A sealed camera box has a front in two pieces. This lower piece holds the zoom camera's window. Datum: the box's centre on the end face of its shell.

- Shell: 170 x 220 mm with 14 mm corners, mouth 153.4 x 204.4. M3 threads 3.5 mm in from the edge: three below at 0 and ±56, and on each side at -90, -30 and +17 mm.
- Seam to the upper plate at +22. A bar 20 mm high lies behind it, centred on it and with its face level with the shell's end, with M3 threads at ±28, +18.5.
- Foam gasket of 1.5 mm, to be squeezed to 1.
- Window: 88 x 6 mm, clear view 78, centre at -48. A flat clamp holds it from inside by four M3 on an 84 mm square.
- A tray butts on the inner face, 4 mm inside the shell's end, at ±57 and about -95 mm, and takes its squareness from it.
- 0.2 bar either way, IP66. 60 a year.

The gasket must be squeezed by 0.5 mm and no more, while the tray needs a hard, square face. So the plate bears on a rim 1.2 mm wide and 1 mm high along the shell's edge, and the foam lies inside it.

It is milled from 6061 plate, outside first, then the spigot. The outer part is 5 mm thick. The spigot adds 5 mm, fits the mouth with 0.2 mm a side and stops 0.5 mm from the bar.

The glass goes in from inside, into an 88.4 mm seat 6.15 mm deep. That is 0.15 mm more than the glass, which therefore rests on its O-ring and not on metal. The 2 mm cord is squeezed by 0.5. The clamp's threads are blind and leave about 2.7 mm of plate in front.

Eleven M3 screws hold the edge. Their seats are 3 mm deep and open outward, because at 3.5 mm from the edge a round 6.5 mm counterbore would leave a 0.25 mm wall.

The part in CadQuery (millimetres):

```python
"""Right front plate. X runs across, Y up and Z out of the box; z = 0 lies 1 mm outside the shell's end face, which the rim meets at z = -1."""

import math
import cadquery as cq

GROOVE_DEPTH = 1.5
GROOVE_WIDTH = 2.7
PITCH = 0.5                                                                     # M3
CLEARANCE = 3.4
COUNTERBORE = 6.5
DRILL_POINT = 140
POD = (170, 220)
POD_R = 14
END_T = 5
SPIGOT = (153, 204, 34)
SPIGOT_T = 5
GASKET_GAP = 1
RIM_W, GASKET_PLAY, SEAM_WEB = 1.2, 0.3, 15                                     # the plates bear on a rim round the gasket
EDGE_IN, EDGE_COLUMNS, EDGE_ROWS, EDGE_SINK = 3.5, (-56, 0, 56), (-90, -30), 3
ZOOM_WINDOW = (0, -48, 78)
GLASS_RIM = 5
GLASS_T = 6
GLASS_FLOAT = 0.15
CLAMP_T = 3.04
RIGHT_CLAMP_PITCH = 84
SEAM_Z, SEAM_COLUMNS, SEAM_END, CROSSBAR = 22, (-28, 28), 5, (153, 20, 12)


def corners(w, h, at=(0, 0)):
    return [(at[0] + i * w / 2, at[1] + j * h / 2) for i in (-1, 1) for j in (-1, 1)]


def slab(w, h, r, top, z, t):
    """What lies below y = top of a rounded plate, t thick from z up."""
    return (
        cq.Workplane("XY", origin=(0, -h / 2, z))
        .box(w, top + h / 2, t, centered=(True, False, False))
        .edges("|Z and <Y")
        .fillet(r)
    )


def tapped_hole(m, grip):
    """A blind thread, upward from the origin, for a screw that goes in by grip."""
    thread = round(grip + 1.6 * PITCH, 1)
    core = round(m - PITCH, 1) / 2
    depth = thread + 2 * PITCH
    tip = core / math.tan(math.radians(DRILL_POINT / 2))
    return (
        cq.Workplane("XZ")
        .polyline([(0, 0), (m / 2, 0), (m / 2, thread), (core, thread), (core, depth), (0, depth + tip)])
        .close()
        .revolve(360, (0, 0), (0, 1))
    )


EDGE_X, EDGE_Z = POD[0] / 2 - EDGE_IN, POD[1] / 2 - EDGE_IN
END_SCREWS = [(x, -EDGE_Z) for x in EDGE_COLUMNS] + [(x, SEAM_Z - EDGE_IN) for x in SEAM_COLUMNS]
SIDE_SCREWS = [(i * EDGE_X, z) for z in EDGE_ROWS + (SEAM_Z - SEAM_END,) for i in (-1, 1)]     # the last two hold the upper corners of this plate
RIGHT_CLAMP_SCREWS = corners(RIGHT_CLAMP_PITCH, RIGHT_CLAMP_PITCH, ZOOM_WINDOW)
GLASS_SEAT = GLASS_T + GLASS_FLOAT - SPIGOT_T


def end_plate():
    """The plate with its rim, its spigot and the open seats of its edge screws."""
    top = SEAM_Z - 0.1
    plate = (
        slab(*POD, POD_R, top, -GASKET_GAP, END_T + GASKET_GAP)
        .cut(slab(POD[0] - 2 * RIM_W, POD[1] - 2 * RIM_W, POD_R - RIM_W, top, -GASKET_GAP, GASKET_GAP))
        .union(slab(*SPIGOT, SEAM_Z - SEAM_WEB / 2 - GASKET_PLAY, -GASKET_GAP, GASKET_GAP))
        .union(slab(*SPIGOT, SEAM_Z - CROSSBAR[1] / 2 - 0.5, -SPIGOT_T, SPIGOT_T))
    )

    # Slots from edge screws to the nearest edge
    face = cq.Workplane("XY", origin=(0, 0, END_T))
    length = EDGE_IN + COUNTERBORE
    end_seats = [(x, y + math.copysign(EDGE_IN / 2, y)) for x, y in END_SCREWS]
    side_seats = [(x + math.copysign(EDGE_IN / 2, x), y) for x, y in SIDE_SCREWS]
    return (
        plate
        .cut(face.pushPoints(end_seats).slot2D(length, COUNTERBORE, 90).extrude(-EDGE_SINK))
        .cut(face.pushPoints(side_seats).slot2D(length, COUNTERBORE).extrude(-EDGE_SINK))
        .cut(face.pushPoints(END_SCREWS + SIDE_SCREWS).circle(CLEARANCE / 2).extrude(-END_T))
    )


def window_seat(plate, x, y, d):
    groove_d = d + GLASS_RIM
    back = cq.Workplane("XY", origin=(x, y, -SPIGOT_T))
    seat = cq.Workplane("XY", origin=(x, y, GLASS_SEAT))
    return (
        plate
        .cut(back.circle(d / 2).extrude(SPIGOT_T + END_T))
        .cut(back.circle(d / 2 + GLASS_RIM + 0.2).extrude(SPIGOT_T + GLASS_SEAT))
        .cut(
            seat.circle((groove_d + GROOVE_WIDTH) / 2)
            .circle((groove_d - GROOVE_WIDTH) / 2)
            .extrude(GROOVE_DEPTH - GLASS_FLOAT)
        )
    )


def make_right_front_plate():
    plate = window_seat(end_plate(), *ZOOM_WINDOW)
    thread = tapped_hole(3, 8 - CLAMP_T)
    for x, y in RIGHT_CLAMP_SCREWS:
        plate = plate.cut(thread.translate((x, y, -SPIGOT_T)))
    return plate


result = make_right_front_plate()
```
